- A cover between the wearer's hip and the turning lever of a hip drive. No finger may get in at the lever.
- Datum: hip axis on the drive's inner face; depths count toward the wearer, angles from the arm.
- Drive face: 76 mm across, up to 70 °C. Three M3 screws with 7 mm washers, on spacers 5 mm across and 8 long, stand at radius 30.5, at 0° and ±72°.
- Rubber stop sleeves, 12 and 14 mm across, fill the first 6 mm of depth on the ±72° spacers.
- Lever: hub 46 mm, arm 15 mm wide, to depth 5.5; from 39 mm off the axis it is a fork, 26 mm wide, to depth 12.5. Over both hips it swings from 98° to 262°.
- A sensor board, 14 × 14 × 1 mm, sits on the axis with its face toward the drive at depth 8.7, potted. Its 1.6 mm lead leaves sideways.
- A webbing hanger lies at depth 13.5, on two M3 screws 12 mm either side of the axis, at 0° and 180°, and pulls about 10 N.
- Sweat. 1,600 a year.

The guard lies on the hip over a 70 °C housing, so it is plastic with air behind it. PA6-GF30 is stiff at that heat, and moulding puts wells, bosses and sensor pocket into one piece with 1.8 mm walls.

It is a shallow dome as wide as the drive, from depth 6 to a flat crown at 13.5 where the hanger lies. Its rim clears the lever by 0.5 mm and leaves it a slot only 6 mm high, too low for a finger. On the arm's side, where the lever never comes, a skirt over ±62° closes that slot and stands on the drive; it ends short of the stop sleeves.

The screws clamp the metal spacers. These pass through 2 mm floors in the guard, which the washers hold, so the plastic can't creep and loosen them. Two 8 mm bosses have brass inserts for the hanger.

The board rests on a ledge in a square pocket, which also holds the potting. A notch in its wall grips the lead. It is 1.3 mm wide, 0.3 mm less than the lead: a notch as wide as the lead would only guide it.

The model, in build123d:

```python
"""Hip guard. Covers the turning lever and both its stops, and carries the hanger and the potted encoder.

Its skirt stands on the drive's face; its screws bear on spacers that pass through it.
The origin is the hip axis on that face. x points to the arm and z away from the wearer, so depths are negative z."""

from math import copysign, cos, radians, sin, tan
from build123d import *

DRAFT = 1
STANDING = (Align.CENTER, Align.CENTER, Align.MIN)
FACE_D = 76
POST_ANGLES, POST_R = (-72, 0, 72), 30.5  # the guard's spacers; the outer two carry the stops
LEAD_D, LEAD_SQUEEZE = 1.6, 0.3
BOARD_T = 1
GUARD_Z, GUARD_CROWN_Z, GUARD_WALL, GUARD_SKIRT_ANGLE = -6, -13.5, 1.8, 62  # the lever runs in a slot too narrow for a finger
GUARD_KNEES = [(FACE_D / 2, -9, 2.6), (23, GUARD_CROWN_Z, 14)]
SPACER_D, SPACER_L, GUARD_WELL_D = 5, 8, 7.4
HANGER_SCREW_X, HANGER_BOSS_D, HANGER_INSERT_D, INSERT_L = 12, 8, 4, 4
SENSOR_W = 14
SENSOR_Z = -9.7
SENSOR_PLAY = 0.15
SENSOR_LEDGE = 0.8
SENSOR_WALL = 1.2
POTTING_Z = -6.3


def polar(r, angle):
    return r * cos(radians(angle)), r * sin(radians(angle))


def outline(corners):
    """A face through corners (x, y), each rounded if it has a radius as its third number."""
    with BuildSketch() as sketch:
        Polygon(*[c[:2] for c in corners], align=None)
        for x, y, r in (c for c in corners if len(c) > 2):
            fillet(sketch.vertices().sort_by_distance((x, y, 0))[0], r)
    face = sketch.face()
    return face if face.normal_at().Z > 0 else -face


def inset(corners, by):
    """The corners of a counter-clockwise outline, moved in by a wall."""
    moved = []
    for before, corner, after in zip(corners[-1:] + corners, corners, corners[1:] + corners[:1]):
        a, b = ((Vector(q[:2]) - Vector(p[:2])).normalized() for p, q in ((before, corner), (corner, after)))
        at = Vector(corner[:2]) + Vector(-a.Y - b.Y, a.X + b.X) * (by / (1 + a.dot(b)))
        moved.append((at.X, at.Y, *(r - copysign(1, a.cross(b).Z) * by for r in corner[2:])))
    return moved


def chamfered(corners):
    """The points of a turned profile (radius, z), each corner broken by its third number."""
    points = []
    for before, corner, after in zip(corners[-1:] + corners, corners, corners[1:] + corners[:1]):
        at = Vector(corner[:2])
        points += [at + (Vector(p[:2]) - at).normalized() * corner[2] for p in (before, after)] if len(corner) > 2 else [at]
    return [(p.X, p.Y) for p in points]


def half_section(corners):
    """A turned profile, ready to revolve about z."""
    return Plane.XZ * outline(chamfered(corners))


def pin(d, at, length, taper=0, along=(0, 0, 1)):
    """A round boss or core pin that starts at a point and narrows by its draft."""
    plane = Plane(at, z_dir=along)
    return Solid.make_cone(d / 2, d / 2 - length * tan(radians(taper)), length,
                           plane) if taper else Solid.make_cylinder(d / 2, length, plane)


def dome(rim_z, knees, wall):
    """A moulded cap from its rim, by way of its knees (radius, z, rounding), to its flat crown. With a wall: the room inside."""
    side, below = [(r, abs(z - rim_z), rounding) for r, z, rounding in knees], -10
    (rim_r, skirt, _), height = side[0], side[-1][1]
    with BuildPart() as cap:
        with BuildSketch(Plane((0, 0, rim_z), x_dir=(1, 0, 0), z_dir=(0, copysign(1, rim_z - knees[-1][1]), 0))):
            add(outline(inset([(below, below), (rim_r + (skirt - below) * tan(radians(0.6)), below), *side, (below, height)], wall)))
            Rectangle(2 * rim_r, 2 * height, align=Align.MIN, mode=Mode.INTERSECT)
        revolve()
    return cap.part


def band(x0, x1, width, radius=0):
    return [(x, y, *[radius] * bool(radius)) for x, y in ((x0, -width / 2), (x1, -width / 2), (x1, width / 2), (x0, width / 2))]


POSTS = [polar(POST_R, a) for a in POST_ANGLES]
HANGER_SCREWS = [(way * HANGER_SCREW_X, 0) for way in (-1, 1)]


def sensor_outline(grown):
    return outline(band(-SENSOR_W / 2 - grown, SENSOR_W / 2 + grown, SENSOR_W + 2 * grown, 2 + grown))


down, depth, r = (0, 0, -1), GUARD_Z - GUARD_CROWN_Z, FACE_D / 2
with BuildPart() as fittings:
    with BuildSketch(Plane.XY.offset(GUARD_Z)):
        for angle in POST_ANGLES:
            SlotCenterPoint(polar(r, angle), polar(POST_R, angle), GUARD_WELL_D + 3)
    extrude(amount=-depth, taper=-DRAFT)
    add([pin(HANGER_BOSS_D, (x, y, GUARD_CROWN_Z + INSERT_L + 2), depth, -DRAFT, down) for x, y in HANGER_SCREWS])
    extrude(Pos(0, 0, POTTING_Z) * sensor_outline(SENSOR_PLAY + SENSOR_WALL), depth, dir=down, taper=-DRAFT)
    extrude(Pos(0, 0, SENSOR_Z) * sensor_outline(SENSOR_PLAY), depth, taper=-DRAFT, mode=Mode.SUBTRACT)
    extrude(Pos(0, 0, SENSOR_Z) * sensor_outline(-SENSOR_LEDGE), depth, dir=down, taper=DRAFT, mode=Mode.SUBTRACT)
    with Locations((0, SENSOR_W / 2, SENSOR_Z + BOARD_T)):  # a notch, narrower than the lead, grips it
        Box(LEAD_D - LEAD_SQUEEZE, 4 * SENSOR_WALL, depth, align=STANDING, mode=Mode.SUBTRACT)
with BuildPart() as skirt:
    revolve(Rot(0, 0, -GUARD_SKIRT_ANGLE) * half_section([(r - GUARD_WALL + 0.1, GUARD_Z), (r, GUARD_Z), (r - 0.1, 0),
                                                          (r - GUARD_WALL + 0.2, 0)]), revolution_arc=2 * GUARD_SKIRT_ANGLE)
    for way in (-1, 1):  # its ends have draft
        end = Rot(0, 0, way * GUARD_SKIRT_ANGLE) * Pos(0, 0, GUARD_Z) * Rot(way * (DRAFT - 90), 0, 0)
        split(bisect_by=Plane(end), keep=Keep.BOTTOM)
with BuildPart() as guard:
    add(dome(GUARD_Z, GUARD_KNEES, 0))
    add(dome(GUARD_Z, GUARD_KNEES, GUARD_WALL) - fittings.part, mode=Mode.SUBTRACT)
    add(skirt.part)
    for x, y in POSTS:
        add([pin(SPACER_D + 0.1, (x, y, GUARD_Z), depth, along=down), pin(GUARD_WELL_D, (x, y, -SPACER_L), depth, -DRAFT, down)],
            mode=Mode.SUBTRACT)
    add([pin(HANGER_INSERT_D, (x, y, GUARD_CROWN_Z), INSERT_L + 0.6) for x, y in HANGER_SCREWS], mode=Mode.SUBTRACT)

result = guard.part
```
